A tailstock presses its live centre into a mandrel by means of a sliding, non-turning shaft: design that shaft. It slides 100 mm in a bore of 90 mm, 195 mm long. From the bore's rear end, a feed screw M20 has its thread from 13 to 153 mm, behind it a collar 32 mm across; a fixed key 10 mm wide stands at 178 mm, 4 mm into the bore, and a clamping screw presses at 145 mm, 50° round from the key. In front it carries a drum, 210 mm across and 67 mm long, on two taper roller bearings of 40 mm bore. With the rib between them they take up 47.5 mm, and a nut M40 × 1.5, 9 mm wide, holds them. The mandrel loads the centre with 1.7 kN, 120 mm ahead of the first bearing's rear face. Dust gets in. Six a year.

The worst section is the root of the 40 mm journal. There 1,670 N × 120 mm = 200,000 Nmm, and 35 MPa result, as the journal is bored 22 mm wide. Plain steel would bear that; I choose 42CrMo4, quenched and tempered to about 300 HB, because the sliding surface and the thread have to resist wear in dust.

It is turned from bar and ground to 89.96 mm over 186 mm. Drawn back, it starts 14 mm inside the bore, clear of the feed screw's collar, and its front stands 5 mm out, so the drum can't touch the housing. Fully out, 81 mm still guide it, and the clamping screw still meets it.

A slot 5 mm deep and 10.2 mm wide runs on the key. Its centres are 100 mm apart, so its ends also limit the stroke. When the shaft is drawn back, the feed screw reaches 139 mm into it, and a blind thread seven diameters deep can't be cut in this steel with ordinary taps. So only the rear 40 mm are threaded M20, and the rest is bored 22 mm wide from the front, right through. Fully out, 39 mm of thread still hold. In front, a short 50 mm collar stops the first bearing; then come the 40 mm seat and the thread for the nut. The seat is ground to 40 h6. On a seat 0.02 mm oversize, the nut would have to force the front bearing's inner ring along and couldn't set the bearings well; h6 holds, as the load stands still on the inner rings. Overall length is 247.5 mm.

CAD program (build123d, mm):

```python
"""Quill. z = 0 is its own rear end, 14 mm inside the bore when drawn back; z runs toward the drum, and the slot is on +y."""

from build123d import *

UP = (0, 0, 1)
BACK = (0, 1, 0)
LEAD_IN = 0.5  # chamfer at each fit


def facing(x, y, z, way, x_dir=None):
    return Location(Plane((x, y, z), x_dir=x_dir, z_dir=way))


def half_section(outside, bore=(), edge=LEAD_IN):
    """Half the section of a round piece. Outside and bore are steps (diameter, from z, to z), rising; the corners that stand out are chamfered."""
    points = [(d / 2, z) for d, low, high in outside for z in (low, high)]
    inner = [(d / 2, z) for d, low, high in bore for z in (low, high)] or [(0, outside[0][1]), (0, outside[-1][2])]
    points += inner[::-1]
    outline = []
    for before, point, after in zip(points[-1:] + points, points, points[1:] + points[:1]):
        a, b = Vector(before) - Vector(point), Vector(after) - Vector(point)
        if edge and point[0] and b.cross(a).Z > 0 and min(a.length, b.length) > 2 * edge:
            outline += [Vector(point) + a.normalized() * edge, Vector(point) + b.normalized() * edge]
        else:
            outline.append(Vector(point))
    with BuildSketch(Plane.XZ) as section:
        Polygon(*outline, align=None)
    return section.sketch


PILOT_H, PILOT_PLAY, RUNNING = 3, 0.04, 0.2  # depth of the cap's rim in the bore's rear end; the quill's play in the bore; the slot's play on the key
TAPER_BORE, TAPER_WIDTH = 40, 19.75  # taper roller bearing 30208
HEAD_Y = -2895
QUILL = 90
QUILL_L = 186
QUILL_TRAVEL = 100
QUILL_KEY = 10
QUILL_KEY_AT = 178
QUILL_SLOT = 5
FEED = 20
FEED_COLLAR = (32, 6)
FEED_THREAD, FEED_WAY = 40, 22  # length of the thread at the rear end; width of the bore that clears the feed screw beyond it
THRUST = (35, FEED + RUNNING, 4)
QUILL_HOME = HEAD_Y + PILOT_H + THRUST[2] + FEED_COLLAR[1] + 1
DRUM_GAP = 1
DRUM_RIB = (68, 8)
DRUM_NUT = (54, 9, 1.5)
DRUM_AT, DRUM_CONE = QUILL_L + DRUM_GAP, 2
DRUM_CUPS = DRUM_CONE + TAPER_WIDTH, DRUM_CONE + TAPER_WIDTH + DRUM_RIB[1]  # back to back, on both sides of the rib
DRUM_NUT_AT = DRUM_AT + DRUM_CUPS[1] + TAPER_WIDTH
QUILL_STEPS = [(QUILL - PILOT_PLAY, 0, QUILL_L), (50, QUILL_L, DRUM_AT + DRUM_CONE),
               (TAPER_BORE, DRUM_AT + DRUM_CONE, DRUM_NUT_AT + DRUM_NUT[1] + 2)]  # seat h6, so that the nut can slide the inner ring; its thread starts 1 mm behind the nut
QUILL_SLOT_AT = facing(0, QUILL / 2 - QUILL_SLOT, HEAD_Y + QUILL_KEY_AT - QUILL_HOME - QUILL_TRAVEL / 2, BACK, UP)

with BuildPart() as quill:
    revolve(half_section(QUILL_STEPS))
    Hole(FEED / 2)
    with Locations((0, 0, QUILL_STEPS[-1][2])):
        Hole(FEED_WAY / 2, QUILL_STEPS[-1][2] - FEED_THREAD)  # from the front
    with BuildSketch(Plane(QUILL_SLOT_AT)):
        SlotCenterToCenter(QUILL_TRAVEL, QUILL_KEY + RUNNING)
    extrude(amount=QUILL_SLOT, mode=Mode.SUBTRACT)

result = quill.part
```
